On the upright face of a welded boom runs a size 30 profile rail, 28 mm wide, 26 high and 2,720 long, with M8 screws every 80 mm that reach 11 mm below it. Design the seat between boom and rail, in two equal lengths that meet at mid-boom; each rail half starts with a hole 40 mm from that joint. The rail must be straight without clocking. Its two blocks are pressed toward the boom with about 9 kN together, and may also have to carry 5 kN of weight, downward across the rail. The blocks are 90 mm wide and pass 6 mm above the seat's face. The boom is welded and stress-relieved before anything is machined. Eighty are needed a year.

A welded boom face is never flat enough for a profile rail, so the seat is a strip of S355 welded on as 20 mm stock and finished after stress relief. Milling and grinding bring it to 14.6 mm, which still gives the M8 screws their full 11 mm of thread.

Each strip covers half the rail, 1,360 mm. It is 130 mm wide and has 17 threads on the rail's centre line.

Straightness comes from a shoulder, 12.5 mm wide and 4.4 high, milled in one setting with the seat, 14 mm from the centre line. The rail is pushed against it before the screws are tightened. I put it under the rail, so the 5 kN of weight bears on solid steel and not on screw friction. At 4.4 mm it passes 1.6 mm below the blocks. The ground face stays bare; paint would spoil it.

The model, in CadQuery:

```python
"""Front seat, with its back on z = 0. On the boom its +y points down, so its shoulder lies below the rail."""

import cadquery as cq

MILLED, GRIND = 5, 0.4  # milled and then ground off the strip's stock; the ground face stays bare
DATUM_W, DATUM_H = 12.5, 4.4  # the reference shoulder that a rail is pushed against, milled in one setting with its seat
RAIL_W, RAIL_PITCH, RAIL_SCREW = 28, 80, 8
SEAT_STOCK = 20
SEAT = SEAT_STOCK - MILLED - GRIND
FRONT_SEAT_L = 1360
FRONT_SEAT_W = 130

# A seat along x, with the shoulder for a rail whose side lies at y = RAIL_W / 2.
shoulder = cq.Workplane("XY", origin=(0, RAIL_W / 2, SEAT)).box(
    FRONT_SEAT_L, DATUM_W, DATUM_H, centered=(True, False, False)
)
strip = (
    cq.Workplane("XY")
    .box(FRONT_SEAT_L, FRONT_SEAT_W, SEAT, centered=(True, True, False))
    .union(shoulder)
)

# Threads for the rail's screws, right through the wall.
strip = (
    strip.faces("<Z")
    .workplane(origin=(0, 0, 0))
    .rarray(RAIL_PITCH, 1, FRONT_SEAT_L // RAIL_PITCH, 1)
    .hole(RAIL_SCREW)
)

result = strip
```
